Weight for the pendulum of a self-rolling ball. Datum: ball centre, Z along the axle, Y up.

- Job: give at least 0.028 N m about the axle when swung level.
- Fixing: two frame ears with faces at z = -1, centred on (±26.7, -23.5), for 2.3 mm thread-forming screws driven toward -Z. Below that face each ear fills a radius of 3.8 mm, and a neck 7.6 mm wide that runs from its centre into the cell housing, toward the middle and 25 degrees upward. The body's inner corners need their 2 mm rounding to clear this neck, by 0.3 mm. The frame's underside, at y = -19.6, lies over the ears.
- Inner neighbour: the cell housing, 32.5 mm from the axle within 39 degrees of straight down, ending in 9.5 mm radii about (±14.5, -17.9).
- Outer limit: stay within 46 mm of the ball centre and 44 mm of the axle; a shell turns round it.
- The user loads cells from the +Z end. The middle cell's minus end faces that way and must be marked here.
- Load: a 40 N knock along X.
- Dry indoor use; 100,000 a year.

The moment has to come from a thin space between the cells and the turning shell, so density decides. Zinc die-casts well at this volume and weighs about 6.7 g/cm³.

The body is a ring sector from 33.2 to 43.4 mm radius, 41 degrees to either side of the bottom and 30 mm long. It weighs about 90 g with its centre 35 mm from the axle: 0.090 × 9.81 × 35 mm = 0.031 N m.

A solid block over 10 mm thick would be prone to shrinkage holes. Six pockets from each end, 3.8 mm wide, leave walls of 2.3 to 3.6 mm round a 3 mm web in the middle. The die parts at the lugs' seat, z = -1, and the sides draft toward both ends. The two lugs are 3 mm thick with 2.6 mm clearance holes. A raised minus sign stands on the +Z end, beside the middle cell.

The part in build123d (millimetres):

```python
"""Ballast. The pendulum's weight, at the frame's lowest place; cored from both ends to keep its walls sound."""

import math
from build123d import *

SHELL_R = 50
DRAFT = 1
FINE_DRAFT = 0.6
LEAD_IN = 0.4
SCREW_HOLE = 2.6
MARK, MARK_W, MARK_H = 4, 0.8, 0.3  # raised plus and minus signs that show which end of each cell is up
JOINT_Z = -4  # the frame's halves meet in the plane of the motor's axis
EAR_T = 3
BALLAST_EAR = (26.7, -23.5)
BALLAST_R, BALLAST_Z, BALLAST_ANGLE, BALLAST_EDGE = (33.2, 43.4), (-16, 14), 41, 2
POCKETS, POCKET_W, POCKET_ANGLE, POCKET_DRAFT, BALLAST_WEB, LUG_T, LUG_D = 6, 3.8, 3.8, 1.6, 3, 3, 6.4


def polar(radius, angle):
    return radius * math.cos(math.radians(angle)), radius * math.sin(math.radians(angle))


def lean(depth, draft=DRAFT):
    return abs(depth) * math.tan(math.radians(draft))


def level(z, at=(0, 0), way=1):
    return Plane((*at, z), x_dir=(1, 0, 0), z_dir=(0, 0, way))


def post(at, z0, z1, d, draft=FINE_DRAFT, mode=Mode.ADD):
    """A boss or a cored hole from z0 to z1, d across at z1 and wider toward z0."""
    with Locations(Plane((*at, z0), x_dir=(0, 1, 0), z_dir=(0, 0, z1 - z0))):
        if draft:
            Cone(d / 2 + lean(z1 - z0, draft), d / 2, abs(z1 - z0), align=UPRIGHT, mode=mode)
        else:
            Cylinder(d / 2, abs(z1 - z0), align=UPRIGHT, mode=mode)


def hole(at, z0, z1, d, draft=0, mouths=()):
    """A cored hole, with a lead-in at each of the heights in mouths."""
    post(at, z0, z1, d, draft, Mode.SUBTRACT)
    for z in mouths:
        wide = d + 2 * lean(z - z1, draft)
        post(at, z, z + math.copysign(LEAD_IN, (z0 + z1) / 2 - z), wide - 0.02, 45, Mode.SUBTRACT)


def rise(outline, z0, z1, draft=DRAFT, mode=Mode.ADD, corner=0):
    """Extrudes an outline from z0 to z1, narrowing by the draft; corner rounds its edge at z1."""
    way = math.copysign(1, z1 - z0)
    prism = extrude(outline.moved(Pos(0, 0, z0)), abs(z1 - z0), (0, 0, way), mode=Mode.PRIVATE)
    if draft:
        prism = prism.solid().draft(prism.faces().sort_by(Axis.Z)[1:-1], level(z0, way=way), draft)
    if corner:
        prism = prism.fillet(corner, prism.faces().sort_by(Axis.Z, reverse=way < 0)[-1].edges())
    add(prism, mode=mode)


def rib(xs, ys, z0, z1, draft=FINE_DRAFT, mode=Mode.ADD):
    """A drafted rib or pocket from z0 to z1 that spans xs and ys at z0."""
    with BuildSketch() as root:
        with Locations((sum(xs) / 2, sum(ys) / 2)):
            Rectangle(abs(xs[1] - xs[0]), abs(ys[1] - ys[0]))
    rise(root.sketch, z0, z1, draft, mode)


def mark(at, z, plus):
    """A raised minus sign, or a plus sign."""
    for wide, high in ((MARK, MARK_W), (MARK_W, MARK))[:1 + plus]:
        rib((at[0] - wide / 2, at[0] + wide / 2), (at[1] - high / 2, at[1] + high / 2), z, z + MARK_H, 10)


UPRIGHT = (Align.CENTER, Align.CENTER, Align.MIN)
AXIS = (0, 0)
BALLAST_EARS = [((s * BALLAST_EAR[0], BALLAST_EAR[1]), 90 + s * 65) for s in (-1, 1)]  # each with the way to its wall


def wedge(angle):
    """Keeps what lies under the axle, within this angle to either side."""
    Polygon(AXIS, polar(2 * SHELL_R, -90 - angle), polar(2 * SHELL_R, -90 + angle), align=None, mode=Mode.INTERSECT)


LUG_Z = (JOINT_Z + EAR_T, JOINT_Z + EAR_T + LUG_T)


def sector(inner, outer, angle):
    """A piece of a ring under the axle, with round corners."""
    with BuildSketch() as outline:
        Circle(outer)
        Circle(inner, mode=Mode.SUBTRACT)
        wedge(angle)
        fillet(outline.vertices(), BALLAST_EDGE)
    return outline.sketch


middle_r = sum(BALLAST_R) / 2
with BuildPart() as ballast:
    for end in BALLAST_Z:
        rise(sector(*BALLAST_R, BALLAST_ANGLE), LUG_Z[0], end)
    ends = ballast.edges().group_by(Axis.Z)
    chamfer(ends[0] + ends[-1], 1)
    for side, (at, _) in zip((-1, 1), BALLAST_EARS):
        with BuildSketch() as lug:
            SlotCenterPoint([(a + b) / 2 for a, b in zip(at, polar(middle_r - 0.5, -90 + side * (BALLAST_ANGLE - 3)))], at, LUG_D)
        rise(lug.sketch, *LUG_Z, 2 * DRAFT)
        hole(at, LUG_Z[1], LUG_Z[0], SCREW_HOLE, 2 * DRAFT)
    step, floors = 2 * (BALLAST_ANGLE - 2.2) / POCKETS, [LUG_Z[0] + side * BALLAST_WEB / 2 for side in (-1, 1)]
    for k in range(POCKETS):
        way = -90 + step * (k - (POCKETS - 1) / 2)
        with BuildSketch() as pocket:
            SlotCenterPoint(polar(middle_r * math.cos(math.radians(POCKET_ANGLE / 2)), way), polar(middle_r, way + POCKET_ANGLE / 2), POCKET_W)
        for end, floor in zip(BALLAST_Z, floors):
            rise(pocket.sketch, end, floor, POCKET_DRAFT, Mode.SUBTRACT)
    fillet([edge for edge in ballast.edges() if any(abs(edge.position_at(0.2).Z - z) + abs(edge.position_at(0.8).Z - z) < 0.01 for z in floors)], 0.6)
    mark((0, -BALLAST_R[0] - 2.3), BALLAST_Z[1], False)  # beside the middle cell

result = ballast.part
```
